- Main support for the platform that carries a tablet press's powder feeder. The platform's height and tilt are set here, so that the feeder clears the turning die table by 0.10 to 0.15 mm.
- Stands on the cam plate (datum). The platform's underside is 143 mm above.
- Three M8 screws pull the platform down and three M8 set screws in it push up. All six lie on a 120 mm circle, alternating.
- Three M8 screws come up through the cam plate, also on a 120 mm circle.
- The dies are 220 mm from the part's axis.
- Surrounding deck: a 147 mm hole, 54 to 56 mm up.
- Load up to 400 N. Washed; powder about.
- Yearly quantity 40.

A small error here grows on its way to the dies. The three set screws form a triangle 90 mm high, so 0.01 mm at one of them becomes more than 0.02 mm at the dies. A slim post would make that worse; the support should be as wide as the deck allows.

It is therefore a tube of 146 mm outside and 100 mm inside diameter. The 23 mm wall carries the whole 120 mm screw circle, and its turned end gives the set screws a flat face to push on. Turned from hollow 304 bar, it weighs about 10 kg; a solid one would weigh nearly 19.

The height is 141 mm, which leaves a 2 mm gap under the platform for setting. Both ends have three M8 threads, 18 mm deep.

The bore is closed at the top, so that the part can be washed clean. Powder and water would run through the 2 mm gap into an open bore, and the cam plate shuts its foot, so they would stay there, 141 mm deep and out of reach under the platform. The lid is a 304 disc, 100 mm across and 5 mm thick, welded in all round before that end is turned flat and tapped. Its edge is bevelled by 3 mm, so that the turning leaves a sound weld. It adds 0.3 kg.

The part in FreeCAD (millimetres):

```python
"""Feeder column."""

from math import cos, radians, sin

import FreeCAD as App
import Part
from FreeCAD import Vector


def polar(r, angle, about=(0, 0)):
    return about[0] + r * cos(radians(angle)), about[1] + r * sin(radians(angle))


def circle_of(d, count, start=0, about=(0, 0)):
    return [polar(d / 2, start + 360 * k / count, about) for k in range(count)]


TABLE_Z = 1190
CAM_Z = 1010
FEEDER_FOOT = -25
PLATFORM_H = 12
FEEDER_COLUMN_D = 146
COLUMN_SCREWS = circle_of(120, 3, 90)
COLUMN_BORE = 100
COLUMN_LID = 5  # disc welded into the top of the bore, against powder and water
JACK_GAP = 2
PLATFORM_Z = TABLE_Z + FEEDER_FOOT - PLATFORM_H
PITCH = {3: 0.5, 4: 0.7, 5: 0.8, 6: 1, 8: 1.25, 10: 1.5, 12: 1.75, 16: 2, 20: 2.5, 30: 3.5}
CORE = {3: 2.5, 4: 3.3, 5: 4.2, 6: 5, 8: 6.8, 10: 8.5, 12: 10.2, 16: 14, 20: 17.5, 30: 26.5}
CENTRE = [(0, 0)]


def discs(d, start, end, at=CENTRE):
    return [Part.makeCylinder(d / 2, abs(end - start), Vector(x, y, min(start, end))) for x, y in at]


def tapped(d, face, depth, at=CENTRE):
    """Blind threads from a face, with the core hole two pitches deeper; depth has the sign of its direction."""
    return discs(d, face, face + depth, at) + discs(CORE[d], face, face + depth * (1 + 2 * PITCH[d] / abs(depth)), at)


def shaft(d, start, end, lead=1):
    """A round with a lead-in at both ends."""
    r = d / 2
    profile = [(0, start), (r - lead, start), (r, start + lead), (r, end - lead), (r - lead, end), (0, end), (0, start)]
    face = Part.Face(Part.makePolygon([Vector(x, 0, z) for x, z in profile]))
    return face.revolve(Vector(0, 0, 0), Vector(0, 0, 1), 360)


top = PLATFORM_Z - JACK_GAP - CAM_Z
column = shaft(FEEDER_COLUMN_D, 0, top)
column = column.cut(discs(COLUMN_BORE, 0, top - COLUMN_LID))
column = column.cut(tapped(8, 0, 18, COLUMN_SCREWS))
column = column.cut(tapped(8, top, -18, COLUMN_SCREWS))

result = column.removeSplitter()
Part.show(result)
```
